- Holds mirrors, lenses and the window of a 16-capillary laser detector in line.
- Datum: centre of the capillary row; x right, y back, z up. Capillaries run along x and are laid in from the front.
- Carrier: at y = 58. M4 screws at (x, z) (−20, −81), (20, −53), (±20, 38); 4 mm dowels at (−24, −48), (24, 52).
- Beams enter from behind at z = ±67. Mirrors on 16 mm round holders, flanged at x = −33 with M3 screws 13 mm above and below their axes, turn them toward the row.
- Focusing lenses: 10 mm, at z = ±53.
- Collecting lens: 36 across, y = 22 to 56.
- Heated window holder: 42 x 30, insulated back at y = 14, M3 screws at (17.5, −10.5), (−17.5, 10.5). Its leads go out behind, through a 6 mm hole at (25.5, 10) that runs on through the carrier.
- Window door: 2.5 mm hinge pins at y = −24, z = −21; M3 thumb screw at z = 19.
- Front covers: at y = −20.5, M3 screws at (−28, −51), (27, −51), (−28, 59), (27, 59).
- Bare 20 kV electrode at x = 38.5, z = −115: keep 35 mm away.
- Room: x = −33.5 to 32.5.
- 400 yearly.

Everything here must stay in line with capillaries a third of a millimetre apart, so I mill all seats into one aluminium block, 65 x 85.5 x 179 mm over its lugs, and anodise it black against stray light.

Each focusing lens drops down a 10.05 mm bore from the end and lies on a shoulder where the bore narrows to 9. Its distance from the row is therefore cut, not adjusted. The holders enter 16.05 mm bores from the left, and the collecting lens a 36.1 mm bore from behind.

A 10 mm slot across the front lets the capillaries be laid in. The pocket clears the heated holder by 1 mm, and by 8 mm on the right for its leads, so heat passes mainly through the insulated back. Two lugs, each 12 mm wide, carry the door's pins.

A square lower right corner would come within 29 mm of the electrode. A 24 mm bevel makes that 41 mm.

The model, in FreeCAD:

```python
"""Detection block, in the cabinet's coordinates: the centre of the capillary row lies at (54, 52, 453), and the axes run as in the brief."""

import FreeCAD as App
import Part
from FreeCAD import Vector

ROW_X, ROW_Y, ROW_Z, BEAM_OFFSET, FOCUS = 54, 52, 453, 67, 53
BEAM_Z = (ROW_Z - BEAM_OFFSET, ROW_Z + BEAM_OFFSET)
DETECTOR_X, DETECTOR_Y, DETECTOR_Z = (21, 86), (31.5, 110), (366, 545)
DETECTOR_COVER_SCREWS = [[(x, z) for x in (26, 81)] for z in (402, 512)]
DETECTOR_SCREWS, DETECTOR_DOWELS = [(34, 372), (74, 400), (34, 491), (74, 491)], [(30, 405), (78, 505)]
DETECTOR_BEVEL = 24
CELL_HINGE, CELL_SCREW = (28, 432), (ROW_X, 472)
HOLDER_REACH, HOLDER_PITCH = ROW_X - DETECTOR_X[0], 26
CELL_SEAT = ROW_Y + 11
CELL_INSULATOR_T = 3
CELL_HOLDER, CELL_HOLDER_SCREWS = (42, 30), [(ROW_X + u * 17.5, ROW_Z - u * 10.5) for u in (-1, 1)]
CELL_WAY = (ROW_X + 25.5, ROW_Z + 10)
WAY = {"+x": (1, 0, 0), "-x": (-1, 0, 0), "+y": (0, 1, 0), "-y": (0, -1, 0), "+z": (0, 0, 1), "-z": (0, 0, -1)}
PRESS = 0.02  # a dowel's hole is reamed so much under size
PITCH = {3: 0.5, 4: 0.7}


def point(axis, level, u, v):
    """A point at that level on an axis; u and v are its other two coordinates, in the order x, y, z."""
    return Vector(*{"x": (level, u, v), "y": (u, level, v), "z": (u, v, level)}[axis[-1]])


def block(x0, x1, y0, y1, z0, z1):
    return Part.makeBox(x1 - x0, y1 - y0, z1 - z0, Vector(x0, y0, z0))


def drilled(shape, way, level, places, *steps, sink=0, tip=True):
    """Holes at places on a face that looks that way, each a row of (diameter, depth) from the mouth down, ending in the drill's point."""
    down = Vector(*WAY[way]) * -1
    for place in places:
        mouth, depth, parts = point(way, level, *place), 0, []
        if sink:
            depth = (sink - steps[0][0]) / 2
            parts.append(Part.makeCone(sink / 2, steps[0][0] / 2, depth, mouth, down))
        for d, deep in steps:
            parts.append(Part.makeCylinder(d / 2, deep - depth, mouth + down * depth, down))
            depth = deep
        if tip:
            d = steps[-1][0]
            parts.append(Part.makeCone(d / 2, 0, 0.3 * d, mouth + down * depth, down))
        tool = parts[0]
        for part in parts[1:]:
            tool = tool.fuse(part)
        shape = shape.cut(tool)
    return shape


def tapped(shape, way, level, places, m, depth):
    """Blind threads, drilled three pitches deeper."""
    return drilled(shape, way, level, places, (m, depth), (m - PITCH[m], depth + 3 * PITCH[m]))


def detector_section(left):
    right, (bottom, top) = DETECTOR_X[1], DETECTOR_Z
    return [(left, bottom), (right - DETECTOR_BEVEL, bottom), (right, bottom + DETECTOR_BEVEL), (right, top), (left, top)]


def holder_seats(shape, way, level, places):
    """Bores for mirror holders, each with two threads."""
    shape = drilled(shape, way, level, places, (16.05, HOLDER_REACH + 9), tip=False)
    return tapped(shape, way, level, [(u, v + k * HOLDER_PITCH / 2) for u, v in places for k in (-1, 1)], 3, 7)


(left, right), (front, back), (bottom, top), floor = DETECTOR_X, DETECTOR_Y, DETECTOR_Z, CELL_SEAT + CELL_INSULATOR_T
w, h = CELL_HOLDER

section = [point("y", front, *p) for p in detector_section(left)]
body = Part.Face(Part.makePolygon(section + section[:1])).extrude(Vector(0, back - front, 0))
for x0, x1 in ((left, left + 12), (right - 12, right)):  # lugs of the cell door
    lug = block(x0, x1, CELL_HINGE[0] - 3.5, front, CELL_HINGE[1] - 3.5, CELL_HINGE[1] + 3.5)
    lug = lug.makeFillet(3, [e for e in lug.Edges if e.Length > 10 and e.CenterOfMass.y < CELL_HINGE[0]])
    body = body.fuse(lug)
body = body.removeSplitter()
body = body.cut(Part.makeCylinder((2.5 - PRESS) / 2, right - left, point("x", left, *CELL_HINGE), Vector(1, 0, 0)))
body = body.cut(block(left + 12, right - 12, front, front + 1.5, CELL_HINGE[1] - 5, CELL_HINGE[1] + 5))
body = body.cut(block(left, right, front, ROW_Y + 2, ROW_Z - 5, ROW_Z + 5))
pocket = block(ROW_X - w / 2 - 1, right - 3, front, floor, ROW_Z - h / 2 - 1, ROW_Z + h / 2 + 1)
pocket = pocket.makeFillet(6.5, [e for e in pocket.Edges if abs(e.Length - (floor - front)) < 1e-6])
body = body.cut(pocket).removeSplitter()
body = tapped(body, "-y", floor, CELL_HOLDER_SCREWS, 3, 6)
body = drilled(body, "+y", back, [(ROW_X, ROW_Z)], (36.1, 36), (16, back - floor), tip=False)
body = drilled(body, "+y", back, [(ROW_X, z) for z in BEAM_Z], (8, back - ROW_Y), tip=False)
for way, end in (("+z", top), ("-z", bottom)):
    body = drilled(body, way, end, [(ROW_X, ROW_Y)], (10.05, abs(end - ROW_Z) - FOCUS), (9, abs(end - ROW_Z) - h / 2), sink=11, tip=False)
body = holder_seats(body, "-x", left, [(ROW_Y, z) for z in BEAM_Z])
body = tapped(body, "-y", front, DETECTOR_COVER_SCREWS[0] + DETECTOR_COVER_SCREWS[1] + [CELL_SCREW], 3, 6)
body = tapped(body, "+y", back, DETECTOR_SCREWS, 4, 10)
body = drilled(body, "+y", back, DETECTOR_DOWELS, (4 - PRESS, 8), tip=False)
body = body.cut(Part.makeCylinder(3, back - floor, point("y", floor, *CELL_WAY), Vector(0, 1, 0)))  # the heater's leads

result = body.removeSplitter()
Part.show(result)
```
